- Clamps gears, a clutch and a belt pulley onto the ends of their shafts, in a helicopter's drive. One part is to serve all five places.
- Shaft seats are 15 or 17 mm. Each shaft ends 0.4 mm inside the clamped face and has an M6 thread.
- Hubs have one or two keyways 5 mm wide, reaching 9.8 mm from the axis on the 15 mm seat and up to 10.8 mm on the 17 mm seats.
- The tightest place is a counterbore of 24 mm in the aluminium pulley, 8 mm deep, which also takes most of the screw's head.
- Clamp load up to 8 kN.

A standard M6 washer is 12 mm across and would drop onto the shaft's end without touching the hub. This one must reach past a 17 mm bore and still enter a 24 mm counterbore, so I make it 21 mm. It then covers most of each keyway and keeps the key in.

The aluminium pulley is the weakest seat. Between its bore and the washer's 0.3 mm chamfer, less two keyways, 83 mm² is left, and 8 kN on that is 96 MPa, which aluminium bears.

The rim is loaded outside the screw's head, so the washer bends like a small plate. I make it 3 mm thick in 42CrMo4, which also leaves 5 mm of the counterbore for most of the head. The hole is 6.4 mm. It is turned from bar in two chuckings, so both faces are true, and blackened.

CAD program (CadQuery, mm):

```python
"""End washer."""

import cadquery as cq

WASHER_T = 3

washer = (
    cq.Workplane("XY")
    .circle(21 / 2)
    .circle(6.4 / 2)
    .extrude(WASHER_T)
    .edges("%CIRCLE")
    .chamfer(0.3)  # lead-in chamfer
)

result = washer
```
